Between a servo motor's stator frame and its brake housing sits this bracket. It closes the frame, centres the housing and carries the brake's magnet.

Datum: front joint on the axis; z rearward, x right, y down.
- Frame in front and housing behind, from z = 7.5: both have 55 mm bores and need an O-ring of 1 mm cord.
- Stator resin ends at z = -3.5.
- Four M3 tie screws at (26, 16.5) and its quarter turns; heads 5.5 × 3 mm, seated at z = 4.
- Four M3 housing screws at (26, -16.5) and its quarter turns, tips at z = 2.5.
- Magnet: a 50.97 mm nose, 8 mm long, seated at z = 3; three M2.5 screws on a 22.8 mm circle at 60°, 180° and 300° from x, tips at z = -1.5. Brake torque 2.5 N m.
- Shaft 15 mm. A plug of 5.9 × 4.5 mm must pass 20 mm left of the axis.
- Bay 66 mm square, corners free for mounting screws. 10,000 a year.

Lobes, hollows and screw notches all open along the axis, so at this volume the bracket is die-cast in A380. The fits are machined, and the screw holes drilled.

Both spigots are 54.97 mm across and 3 mm long, so one O-ring size serves front and rear. Their grooves leave 0.8 mm for 1 mm cord.

The magnet sits in a 51 mm bore on a wall 2.5 mm thick. That is too thin for its screws, so a 28.5 mm hub on the stator side makes it 5 mm. The screws engage by 4.5 mm, 1.8 diameters, and the hub still ends 1.5 mm short of the resin. At 2.5 N m each screw position takes 2500 / (3 × 11.4) = 73 N.

The ears under the tie screws are 4 mm thick, and the heads end 0.5 mm below the rear joint. The plug is 7.4 mm across its corners and passes an 8 mm hole.

The model, in build123d:

```python
"""Middle bracket."""

import math
from build123d import *

SQUARE = 60
LOBE = 40  # width of a flat between two corner reliefs
RELIEF_R = 4
EDGE_R = 1
BRACKET_L = 7.5
LEAD_IN = 0.5  # the cored holes are this much wider at their stator end, and their cores run this far past the magnet's seat
BREAK = 0.3  # chamfer of small edges
SLIP = 0.03  # a spigot is this much under its bore
CAST_R = 0.8  # inside corners of the castings
M2_5 = dict(d=2.5, pitch=0.45, drill=2.05, clear=2.7, pan=5, pan_h=2.1, cap=4.5, key=2)
M3 = dict(d=3, pitch=0.5, drill=2.5, clear=3.5, pan=5.6, pan_h=2.4, cap=5.5, key=2.5)
SCREW_OUT = 26
SCREW_ACROSS = 16.5
TIE_HOLES = [(SCREW_OUT, SCREW_ACROSS), (-SCREW_ACROSS, SCREW_OUT), (-SCREW_OUT, -SCREW_ACROSS), (SCREW_ACROSS, -SCREW_OUT)]
HOUSING_HOLES = [(x, -y) for x, y in TIE_HOLES]
HEAD_NOTCH_R = 3.2
SPOT_FACE = 6.3
SPIGOT_L = 3
SPIGOT_LAND = 0.8
O_GROOVE_W = 1.3
O_GROOVE_DEEP = 0.8
MAIN_BORE = 55
BRACKET_EAR = 4  # under the tie screws' heads, which end 0.5 before the brake housing
BRACKET_DRAFT = 3
BRACKET_ROOT_D = 56.4  # of the rear spigot, where the screw notches reach it
BRACKET_WALL = 2.5  # carries the brake's magnet
BRACKET_HOLLOW_D = 50.8
BRACKET_HOLLOW_DRAFT = 4.5
BRAKE_SEAT_D, BRAKE_SEAT = 51, 3  # the magnet's pilot, and its floor behind the bracket's front face
BRACKET_HUB_D, BRACKET_HUB_H = 28.5, 2.5  # takes the magnet's screws
BRACKET_HOLE = 17.5
BRACKET_LEAD_HOLE = 8  # the brake's plug passes it
BRACKET_LEAD_R = 20
BODY_SCREW_PCD = 22.8
BODY_SCREW_ANGLES = (60, 180, 300)


def polar(radius, angle):
    return radius * math.cos(math.radians(angle)), radius * math.sin(math.radians(angle))


def slope(length, angle):
    return length * math.tan(math.radians(angle))


def circle_of(diameter, angles):
    return [polar(diameter / 2, angle) for angle in angles]


def level(z):
    return Plane.XY.offset(z)


def section(profile):
    """Half the section of a round feature, from its corners (diameter, z)."""
    with BuildSketch(Plane.XZ) as half:
        with BuildLine():
            Polyline([(d / 2, z) for d, z in profile], close=True)
        make_face()
    return half.sketch


def discs(diameter, places, z):
    with BuildSketch(level(z)) as faces:
        with Locations(*places):
            Circle(diameter / 2)
    return faces.sketch


def lobed(z, lobe=LOBE, edge=EDGE_R):
    """The body's outline: a square with its four corners relieved."""
    with BuildSketch(level(z)) as outline:
        Rectangle(SQUARE, lobe)
        Rectangle(lobe, SQUARE)
        fillet(outline.vertices().group_by(SortBy.DISTANCE)[-1], edge)
        fillet(outline.vertices().group_by(SortBy.DISTANCE)[0], RELIEF_R)
    return outline.sketch


def drafted(outline, length, angle):
    """A prism that narrows away from its outline."""
    with BuildPart() as prism:
        extrude(outline, amount=length)
        draft(prism.faces().filter_by(Axis.Z, reverse=True), level(outline.bounding_box().center().Z), math.copysign(angle, length))
    return prism.part


def head_notches(holes, z):
    """Room for a screw's head, open to the lobe's corner."""
    with BuildSketch(level(z)) as notches:
        with Locations(*[(x + math.copysign(HEAD_NOTCH_R, x), y + math.copysign(HEAD_NOTCH_R, y)) for x, y in holes]):
            RectangleRounded(4 * HEAD_NOTCH_R, 4 * HEAD_NOTCH_R, HEAD_NOTCH_R)
    return notches.sketch


def spigot(bore, root, way):
    """A spigot's profile from its root to its tip, with the O-ring's groove."""
    d, groove = bore - SLIP, bore - 2 * O_GROOVE_DEEP
    steps = [(d, 0), (d, SPIGOT_LAND), (groove, SPIGOT_LAND), (groove, SPIGOT_LAND + O_GROOVE_W), (d, SPIGOT_LAND + O_GROOVE_W), (d, SPIGOT_L - BREAK), (d - 2 * BREAK, SPIGOT_L)]
    return [(diameter, root + way * along) for diameter, along in steps]


def to_axis(profile):
    return section([(0, profile[0][1]), *profile, (0, profile[-1][1])])


def circles_at(part, z):
    return part.edges().filter_by(GeomType.CIRCLE).filter_by(lambda edge: abs(edge.arc_center.Z - z) < 1e-3).sort_by(SortBy.RADIUS)


BRACKET_FLOOR = BRAKE_SEAT - BRACKET_WALL
BRACKET_HUB_END = BRACKET_FLOOR - BRACKET_HUB_H
BRACKET_SEAT = [(BRAKE_SEAT_D + 2 * BREAK, BRACKET_L + SPIGOT_L), (BRAKE_SEAT_D, BRACKET_L + SPIGOT_L - BREAK), (BRAKE_SEAT_D, BRAKE_SEAT)]
BODY_SCREW_HOLES = circle_of(BODY_SCREW_PCD, BODY_SCREW_ANGLES)


def bracket_cores():
    """The hollow toward the stator, the hole in the hub and the funnel for the brake's plug."""
    floor_d = BRACKET_HOLLOW_D - 2 * slope(BRACKET_FLOOR + SPIGOT_L, BRACKET_HOLLOW_DRAFT)
    hub_d = BRACKET_HUB_D - 2 * slope(BRACKET_HUB_H, BRACKET_HOLLOW_DRAFT)
    with BuildPart() as cores:
        revolve(to_axis([
            (BRACKET_HOLLOW_D, -SPIGOT_L), (floor_d, BRACKET_FLOOR), (BRACKET_HUB_D, BRACKET_FLOOR), (hub_d, BRACKET_HUB_END),
            (BRACKET_HOLE + LEAD_IN, BRACKET_HUB_END), (BRACKET_HOLE, BRAKE_SEAT + LEAD_IN),
        ]), Axis.Z)
        fillet(circles_at(cores, BRACKET_FLOOR), CAST_R)
        extrude(discs(BRACKET_LEAD_HOLE + LEAD_IN, [(-BRACKET_LEAD_R, 0)], BRACKET_FLOOR), amount=BRACKET_WALL + LEAD_IN, taper=BRACKET_HOLLOW_DRAFT)
    return cores.part


def bracket_blank(stock=0):
    """The bracket's outside, drafted both ways from the floor of the screw notches."""
    with BuildPart() as blank:
        add(drafted(lobed(BRACKET_EAR), -BRACKET_EAR - stock, BRACKET_DRAFT))
        with BuildSketch(level(BRACKET_EAR)):
            add(lobed(0))
            add(head_notches(TIE_HOLES, 0), mode=Mode.SUBTRACT)
        extrude(amount=BRACKET_L - BRACKET_EAR + stock, taper=2 * BRACKET_DRAFT)
        extrude(discs(BRACKET_ROOT_D, [(0, 0)], BRACKET_EAR), amount=BRACKET_L - BRACKET_EAR + (SPIGOT_L if stock else 0), taper=BRACKET_DRAFT)
    return blank.part


with BuildPart() as bracket:
    add(bracket_blank())
    revolve(to_axis(spigot(MAIN_BORE, 0, -1)), Axis.Z)
    revolve(to_axis(spigot(MAIN_BORE, BRACKET_L, 1)), Axis.Z)
    add(bracket_cores(), mode=Mode.SUBTRACT)
    revolve(to_axis(BRACKET_SEAT), Axis.Z, mode=Mode.SUBTRACT)
    extrude(discs(M3["clear"], TIE_HOLES, 0), amount=BRACKET_EAR, mode=Mode.SUBTRACT)
    extrude(discs(SPOT_FACE, TIE_HOLES, BRACKET_EAR), amount=BRACKET_L, mode=Mode.SUBTRACT)
    extrude(discs(M3["d"], HOUSING_HOLES, 0), amount=BRACKET_L, mode=Mode.SUBTRACT)
    extrude(discs(M2_5["d"], BODY_SCREW_HOLES, BRACKET_HUB_END), amount=BRACKET_L, mode=Mode.SUBTRACT)

result = bracket.part
```
